- Needed: a closure for each end of a long vibrating plate that smooths fresh concrete.
- Datum: the trailing edge of the plate's sole, at its underside; x toward the leading side, z up.
- The plate is an aluminium 6063 extrusion, open at its ends. Its 3 mm sole runs from x = 0 to 228. The leading wall rises from there to x = 255, z = 50, and a lip continues outward from its top at z = 53. Two uprights, at x = 48 to 51 and 186 to 189, also rise from the sole to z = 53, and between them two slotted ribs rise to z = 18.
- Concrete must not flow in over the sole from the side.
- Nothing is fastened to this part; it shakes with the plate at 67 Hz.
- It must not reach below the sole, or it would score the surface.
- Alkaline slurry and daily washing.
- 400 a year.

Since the extrusion is aluminium and the joint must keep slurry out, I weld on an aluminium cap. 5052-H32 sheet, 3.04 mm thick, matches the 3 mm walls and resists wet weather. It is a flat laser-cut blank, coated with the plate. Alkaline slurry eats bare aluminium, so the coating must cover the cap's edges and the weld too, and be touched up where it wears through.

The cap has four straight edges: 228 mm along the sole, 257 mm along the top, and 53 mm high. Its sloping edge follows the leading wall to within half a millimetre. The lower edge is flush with the sole's underside, and the weld there is ground flush before coating, so nothing drags in the surface.

It keeps its full height back to the trailing edge, where the sole has no wall of its own, and so dams the whole end. It weighs about 0.1 kg, so its weld carries little more than its own shaking.

The caps also shut the troughs between the uprights and behind the leading wall, and without drains some 22 litres of rain or alkaline wash water would stand in the plate. So each cap has two 12 mm drain holes at z = 12, one at x = 118 and one at x = 208, cut with the blank. Their lower edges lie 3 mm above the sole's upper face, which leaves room for the inner rim of a grooved plug. The plugs are EPDM rubber, which withstands the alkali; they go in after coating, and keep the concrete out while the plate works. They are pulled for washing and stay out until the next pour, or rain would fill the parked plate again. Some 3 litres then stay on the sole and in and beside the slotted ribs, and must be blown out.

The part in CadQuery (millimetres):

```python
"""Plate end.

The origin lies 118.5 ahead of the sole's trailing edge, at its underside and in the middle of the sheet's thickness; x points to the leading side, z up.
CAP_X0 and CAP_X1 are the edges of a mount over the plate, and only set this origin.
"""

import cadquery as cq

T30 = 3.04
CAP_X0 = -1505
CAP_X1 = -1288
PLATE_X0 = -1515
PLATE_HEEL = -1287
PLATE_X1 = -1260
PLATE_Z0 = 15
PLATE_Z1 = 68
SADDLE_X = (CAP_X0 + CAP_X1) / 2
DRAIN_HOLE = 12
DRAINS_AT = [(PLATE_X0 + x, PLATE_Z0 + 12) for x in (118, 208)]  # one for each trough; rubber plugs shut them while the plate works

end = (
    cq.Workplane("XZ", origin=(-SADDLE_X, 0, -PLATE_Z0))
    .polyline([(PLATE_X0, PLATE_Z0), (PLATE_HEEL, PLATE_Z0), (PLATE_X1 + 2, PLATE_Z1), (PLATE_X0, PLATE_Z1)])
    .close()
    .pushPoints(DRAINS_AT)
    .circle(DRAIN_HOLE / 2)
    .extrude(T30 / 2, both=True)
)

result = end
```
